A robot's tool flange has an open bore with electrical contacts inside. Dust and drips that get in must not reach the back of the contact board. Design the seal between board and flange, measured from their common axis.

- The flange's flat back has a Ø31.5 bore with a 0.3 chamfer, inside a Ø58 pocket.
- The board is Ø46. Its contact block is 5.1 × 17.8, in the centre.
- Four round spacers, Ø4 and 1 high, set the gap. They sit at radius 20, at 22.5° and every 90° from there.
- An M2 screw runs through each spacer into a hole that is open to the tool side, so these need sealing too.
- The screws are small: the seal must close without bending the board.
- Dry indoor use, opened only for service. Yearly need: 1,000.

Small screws and a thin board call for a soft seal, so this is closed-cell NBR sponge. It is 1.5 thick and the spacers stop it at 1, a squeeze of one third, so its compression doesn't depend on how hard the screws are tightened.

One flat ring seals round the bore and round all four spacers; the screws' heads and thread locker close the way along the screws themselves. Its Ø30 bore reaches just inside the flange's edge and stays well clear of the contact block. Ø4 holes fit round the spacers, which also locate the ring during assembly. Between each spacer and the flange's bore about 1.9 mm of sponge is squeezed, and 1 mm between the spacer and the board's rim. The outside is Ø50, so the sponge runs 2 mm past the board all round and a slight shift doesn't uncover the rim.

A steel-rule die cuts outline and holes in one stroke, and such a die is cheap enough for 1,000 pieces.

CAD program (CadQuery, mm):

```python
"""Contact gasket. Closed-cell NBR sponge, at its free thickness. It seals the flange's bore to the board, and each screw's hole too."""

import cadquery as cq

CONTACT_R = 20
CONTACT_SCREWS = 4
SPACER_D = 4
GASKET_BORE, GASKET_D, GASKET_T = 30, 50, 1.5  # between contact board and flange; the spacers leave it squeezed by a third

result = (
    cq.Workplane("XY")
    .circle(GASKET_D / 2)
    .circle(GASKET_BORE / 2)
    .extrude(GASKET_T)
    .cut(
        cq.Workplane("XY")
        .polarArray(CONTACT_R, 22.5, 360, CONTACT_SCREWS)
        .circle(SPACER_D / 2)
        .extrude(GASKET_T)
    )
)
```
